Behind a robot's shoulder, something must halt the arm just past either end of its ±139° travel. Datum: the shoulder axis, x to the rear, heights from the floor of the slot described here.

- Base plate: a slot 80.1 wide and 10 deep, from x 109.95 to the plate's rear edge at x 170, with 10 mm corner radii in front. A bracket stands behind x 174. M10 screws rise through it at (122, ±28) and (149, ±29) and stand 10 mm above its floor.
- Arm: a straight bar, its sides slightly bowed, 85 mm from the axis at mid-height and 82 at top and bottom, its underside at height 14 and its top at 110. At zero it points to −x.
- Two urethane pads, 28 × 40 × 12 mm, take the blow. First contact is at 139.5°.
- Each pad pushes with up to 47 kN, square to the arm's side.
- Dry hall; 400 a year.

Both ends of the travel meet at the rear, so one wedge can serve both. Its faces stand at 40.5° to the centre line, which makes each parallel to the arm's side at 139.5°, with a 12 mm pad between.

Of the 47 kN, about 36 kN acts sideways. The foot fills the slot and passes that to its walls. The slot is open behind, so the other 30 kN is held by the four M10 screws, at 7.6 kN each. The arm's bow lifts the push a little above the pad's middle, to about 38 mm above the slot's floor, so it also tips the block and pulls the front screw on the struck side with about 18 kN. The screws must be class 12.9, whose proof load is 56 kN.

The foot is 13 mm high and clears the arm by 1 mm. The wedge rises to 55 mm and backs the pads' full height. It is short and narrow, and the bending at its root is far beyond mild steel and past the yield of 42CrMo4: about 1100 MPa, against some 650 for quenched and tempered bar this thick. The arm's bowed side presses the pads hardest near their top, which adds to the bending. I mill it from that steel, quenched and tempered, in one piece with the foot, with a 2 mm root radius, and zinc-plate it, then bake it against hydrogen embrittlement. Annealed bar is too soft. It takes a set in a full blow and must be inspected after one.

The part in CadQuery (millimetres):

```python
"""Stop block."""

import math
import cadquery as cq

J1_RANGE = 139


def mirrored(*points):
    return [(x, side * y) for x, y in points for side in (1, -1)]


class J1_STOP:
    front = 110
    rear = 172
    w = 80
    r = 10
    foot = 13
    h = 55
    tip = 3
    root = 2
    angle = 180 - J1_RANGE - 0.5
    screws = mirrored((122, 28), (149, 29))


class STOP_PAD:
    t = 12  # squeezed by half it takes 100 J and pushes with 6.1 kN m


ARM_W = 170


def stop_foot():
    return (
        cq.Workplane("XY", origin=(J1_STOP.front, 0, 0))
        .box(J1_STOP.rear - J1_STOP.front, J1_STOP.w, J1_STOP.foot, centered=(False, True, False))
        .edges("|Z").edges("<X").fillet(J1_STOP.r)
    )


STOP_APEX = (ARM_W / 2 + STOP_PAD.t) / math.sin(math.radians(J1_STOP.angle))
half = (J1_STOP.rear - STOP_APEX) * math.tan(math.radians(J1_STOP.angle))


def stop_wedge():
    return (
        cq.Workplane("XY")
        .polyline([(STOP_APEX, 0), (J1_STOP.rear, -half), (J1_STOP.rear, half)])
        .close()
        .extrude(J1_STOP.h)
        .edges("|Z").edges("<X").fillet(J1_STOP.tip)
    )


screw_holes = cq.Workplane("XY").pushPoints(J1_STOP.screws).circle(10 / 2).extrude(J1_STOP.foot)

result = (
    stop_foot()
    .union(stop_wedge())
    .edges(cq.selectors.BoxSelector(
        (STOP_APEX, -half, J1_STOP.foot - 1),
        (J1_STOP.rear - 1, half, J1_STOP.foot + 1),
    ))
    .fillet(J1_STOP.root)
    .cut(screw_holes)
)
```
